If the controls fail, the carriage of a welding gantry runs against a rubber buffer near each end of its beam. Needed: the solid stop behind that buffer, 40 a year.

The stop stands on the flat, vertical front face of a steel box girder. The buffer is 60 mm in diameter, with an M12 stud 20 mm long. Its axis runs along the beam, 35 mm in front of the girder's face.

Sheet covers on the girder leave a free strip from 70 mm below that axis to 80 mm above it.

Carriage and arm weigh 0.5 t and arrive at 0.42 m/s with the drive still pushing, with up to 7 kN. The rubber's force peaks at over twice that push, so count on 20 kN along the axis.

The force acts 35 mm off the girder, so the stop needs depth along the beam as well as a face for the rubber. A cube of 70 mm S235 square bar gives both with one saw cut.

Set against the girder, its centre falls on the buffer's axis. The 60 mm rubber then bears fully, with 5 mm to spare all round. The block clears the covers by 35 mm below and 45 mm above.

20 kN × 35 mm over 70³/6 = 57 200 mm³ is 12 MPa at the girder, and the 70 mm sides leave long runs for the weld. The thread is M12, 24 mm deep, so the 20 mm stud seats on its shoulder before it touches the bottom.

The model, in FreeCAD:

```python
"""Buffer block. z is the buffer's axis, which lies along the beam; the rubber bears on the face at z = 0."""

import FreeCAD as App
import Part
from FreeCAD import Vector

PITCH = {3: 0.5, 4: 0.7, 5: 0.8, 6: 1, 8: 1.25, 10: 1.5, 12: 1.75, 16: 2, 20: 2.5}
CORE = {3: 2.5, 4: 3.3, 5: 4.2, 6: 5, 8: 6.8, 10: 8.5, 12: 10.2, 16: 14, 20: 17.5}
BUMP = 70


def drill(shape, spots, d, depth):
    for x, y in spots:
        shape = shape.cut(Part.makeCylinder(d / 2, depth, Vector(x, y, 0), Vector(0, 0, -1)))
    return shape


def tap(shape, spots, m, depth, pitches=3):
    """Blind threads, drilled so many pitches deeper."""
    shape = drill(shape, spots, m, depth)
    return drill(shape, spots, CORE[m], depth + pitches * PITCH[m])


part = Part.makeBox(BUMP, BUMP, BUMP, Vector(-BUMP / 2, -BUMP / 2, -BUMP))
part = tap(part, [(0, 0)], 12, 24)

result = part
Part.show(result)
```
